Under a spraying drone, four 15 mm tubes come together in one level plane and have to be held where they cross. Take the crossing point as datum, with x along the aircraft.

The tubes lie at 34.65° either side of the x axis, fore and aft, and each ends 21 mm from the centre. They push or pull with up to 300 N in a hard landing. A 260 g radar hangs below. Its two feet have M4 threads at x ±24 mm, y 0, and bear 11 mm under the tubes' plane.

The joint must go on after the tubes are in place, and come apart for service. It is sprayed with mud and chemicals. Design it as two pieces, one above and one below; 2,000 pieces a year.

Splitting the joint in the tubes' plane lets it close on them from above and below. I make both halves the same, so one mould in glass-filled nylon covers the 2,000.

Each half has four half-round seats of 15 mm, reaching 48 mm out, which gives every tube 27 mm of grip. The faces stop 0.25 mm short of the middle plane. The screws therefore squeeze the tubes before the halves meet.

The radar's M4 screws pass through both halves at x ±24, where about 4 mm of nylon is left between hole and seat. Two more screws sit at y ±16. There each half has a 3.8 mm clearance hole on one side and a 2.7 mm pilot on the other, so a half turned over meets its partner correctly and needs no nuts. Bosses end 11 mm from the plane, which gives the radar's feet their seat.

Friction alone doesn't surely hold a tube in its seat against the 300 N pull. Once the nylon has crept, I count on some 700 N in each M4 screw and 400 N in each of the other two: 2,200 N in all, or 550 N on each tube. With a friction coefficient of 0.2 on two sides that holds 2 × 0.2 × 550 = 220 N, 80 N too little. So each seat has a 3.2 mm hole through its crown, 35 mm from the centre, in a pad that gives a screw's head a flat seat. A 2.9 x 9.5 mm tapping screw goes from above into each tube, in a 2.4 mm pilot drilled through the tube's upper wall once the hub is on. Even with no friction at all, the screw bears on the tube's 1.5 mm aluminium wall with 300 / (2.9 × 1.5) = 69 MPa, and on the pad's 3.5 mm of nylon with 300 / (2.9 × 3.5) = 30 MPa, which both materials can take. The lower half has the same four holes, and they stay empty.

CAD program (OpenSCAD, mm):

```openscad
// Brace hub.
// One of two equal halves that clamp the four braces: its screw passes on +y, and bites into the other half on -y.

$fn = 96;
eps = 0.01;

ARM_Z = 525;
MOUNT_GAP = 0.5;
BEAM_Y = 150;
BEAM_W = 30;
BEAM_H = 55;
DECK_BOTTOM = ARM_Z - BEAM_H / 2;
GEAR_X = 211;
GEAR_SPLAY = 7.5;
GEAR_RAKE = 15;
BRACE_D = 15;
BRACE_Z = 150;
HUB_REACH = 48;
HUB_SCREWS = [24, 16];

LEG_Y = BEAM_Y + BEAM_W / 2;
LEG_WAY = [sin(GEAR_RAKE), cos(GEAR_RAKE) * sin(GEAR_SPLAY), -cos(GEAR_RAKE) * cos(GEAR_SPLAY)];

// Where a leg's axis passes the height z.
function leg_point(z) = [GEAR_X, LEG_Y, DECK_BOTTOM] + LEG_WAY * ((z - DECK_BOTTOM) / LEG_WAY[2]);

BRACE_WAY = leg_point(BRACE_Z);
BRACE_ANGLE = atan2(BRACE_WAY[1], BRACE_WAY[0]);
HUB_BOLTS = [[HUB_SCREWS[0], 0], [-HUB_SCREWS[0], 0]];
HUB_CLAMPS = [[0, HUB_SCREWS[1]], [0, -HUB_SCREWS[1]]];
HUB_HEIGHT = 11;
TUBE_SCREWS = [for (a = [BRACE_ANGLE, -BRACE_ANGLE], s = [1, -1]) [s * 35 * cos(a), s * 35 * sin(a)]];  // from above into each brace, which friction alone wouldn't hold

SCREWS = concat(HUB_BOLTS, HUB_CLAMPS, TUBE_SCREWS);
SCREW_HOLES = [4.3, 4.3, 3.8, 2.7, 3.2, 3.2, 3.2, 3.2];
gap = MOUNT_GAP / 2;

// A round bar along x, centred on the origin.
module rod(d) {
    rotate([0, 90, 0])
        cylinder(h = 120, d = d, center = true);
}

// A block from z0 to z1 that narrows by the draft on the way up.
module tapered_block(x, y, z0, z1, draft) {
    inset = (z1 - z0) * tan(draft);
    translate([0, 0, z0])
        linear_extrude(z1 - z0, scale = [1 - inset / x, 1 - inset / y])
            square([2 * x, 2 * y], center = true);
}

module sleeve() {
    intersection() {
        rod(BRACE_D + 5.5);
        tapered_block(HUB_REACH, 20, gap, 20, 1.5);
    }
}

module plate() {
    translate([0, 0, gap])
        linear_extrude(3 - gap)
            offset(r = 5)
                square([2 * (HUB_SCREWS[0] + 1), 2 * (HUB_SCREWS[1] + 1)], center = true);
}

module boss() {
    h = HUB_HEIGHT - gap;
    translate([0, 0, gap])
        cylinder(h = h, r1 = 8.4 / 2, r2 = 8.4 / 2 - h * tan(1));
}

// d across at the top of the hub, wider below.
module screw_hole(d) {
    cylinder(h = HUB_HEIGHT + eps, r1 = d / 2 + HUB_HEIGHT * tan(0.5), r2 = d / 2 - eps * tan(0.5));
}

module brace_hub() {
    difference() {
        union() {
            for (a = [BRACE_ANGLE, -BRACE_ANGLE])
                rotate([0, 0, a]) sleeve();
            plate();
            for (p = SCREWS)
                translate(p) boss();
        }
        for (a = [BRACE_ANGLE, -BRACE_ANGLE])
            rotate([0, 0, a]) rod(BRACE_D);
        for (i = [0 : len(SCREWS) - 1])
            translate(SCREWS[i]) screw_hole(SCREW_HOLES[i]);
    }
}

brace_hub();
```
